Background: a breaker closes by a strong compression spring. This part is the fixed abutment behind that spring, between the two plates of the mechanism.

Datum: midway between the plates, on the spring's height.
- Plates: 4 thick, inner faces at 39 left and right. Each has two 6.6 holes, 8 above and 8 below the datum, and 8 behind the spring's seat.
- Spring: 32 outside, 6 wire, axis 20 to the right. It pushes with up to 2.1 kN, square to the abutment's front face.
- A bronze guide sleeve for the spring's rod, with a 16 mm spigot, must be held firmly on the same axis.
- Room: 19 from the spring's seat back to a moulded case, and 18 above the datum to a motor.
- The part also keeps the plates at their distance. Shafts between them have 0.2 of end play.
- One per breaker, 2,000 a year.

A bent bracket would flex under 2.1 kN and tilt the guide sleeve. A solid bar is stiff, spaces the plates and needs only a saw, a mill, a drill, a reamer and a tap. I take S355 flat bar, 16 x 30, sawn a little over length. Both ends are milled square, to 78 long within 0.05, because a sawn end could take up the shafts' 0.2 mm of play.

The spring sits off centre, 59 from one plate and 19 from the other, so the bending there is 2.1 kN x 59 x 19 / 78 = 30 N m. The 16 mm hole for the sleeve leaves 14 of the 30 mm height. With a depth of 16, that is 50 MPa, so the hole does no harm. It is reamed, and the sleeve is pressed in.

The spring's wire runs on a 26 mm circle, inside the 30 mm face. Each end has two M6 threads, 9 deep in core holes 12 deep, and 16 apart: two screws per plate keep the beam from turning. It leaves 3 mm to both case and motor.

The sleeve's hole limits the threads at the right end: 12 deep, they would stop 0.6 mm from it, and a core drill that runs on 3 mm past them would break into it. Threads 9 deep in core holes 12 deep leave 0.9 mm. A 12 mm screw through the 4 mm plate needs only 8. The left end has room for more, but is made the same, so that drill and tap keep one depth each.

CAD program (FreeCAD, mm):

```python
"""Spring beam."""

import FreeCAD as App
import Part
from FreeCAD import Vector


def seen_from(origin, point):
    return (point[0] - origin[0], point[1] - origin[1])


SIDES = (-1, 1)
PLATE_IN = 39
PLATE_TAP = 9
PLATE_CORE = (5, 12)  # the core holes' diameter and depth: at the right end they stop 0.9 from the sleeve's hole
CHARGE_X = 20
SPRING_BEAM = (121, 143.5)
BEAM_T = 16
BEAM_H = 30
BEAM_SCREWS = [(SPRING_BEAM[0], SPRING_BEAM[1] + s * 8) for s in SIDES]


beam = Part.makeBox(2 * PLATE_IN, BEAM_T, BEAM_H, Vector(-PLATE_IN, -BEAM_T / 2, -BEAM_H / 2))
holes = [Part.makeCylinder(16 / 2, 2 * BEAM_T, Vector(CHARGE_X, -BEAM_T, 0), Vector(0, 1, 0))]
for s in SIDES:
    for screw in BEAM_SCREWS:
        y, z = seen_from(SPRING_BEAM, screw)
        for d, depth in ((6, PLATE_TAP), PLATE_CORE):
            start = Vector(s * (PLATE_IN - depth), y, z)
            holes.append(Part.makeCylinder(d / 2, depth, start, Vector(s, 0, 0)))

result = beam.cut(holes)
Part.show(result)
```
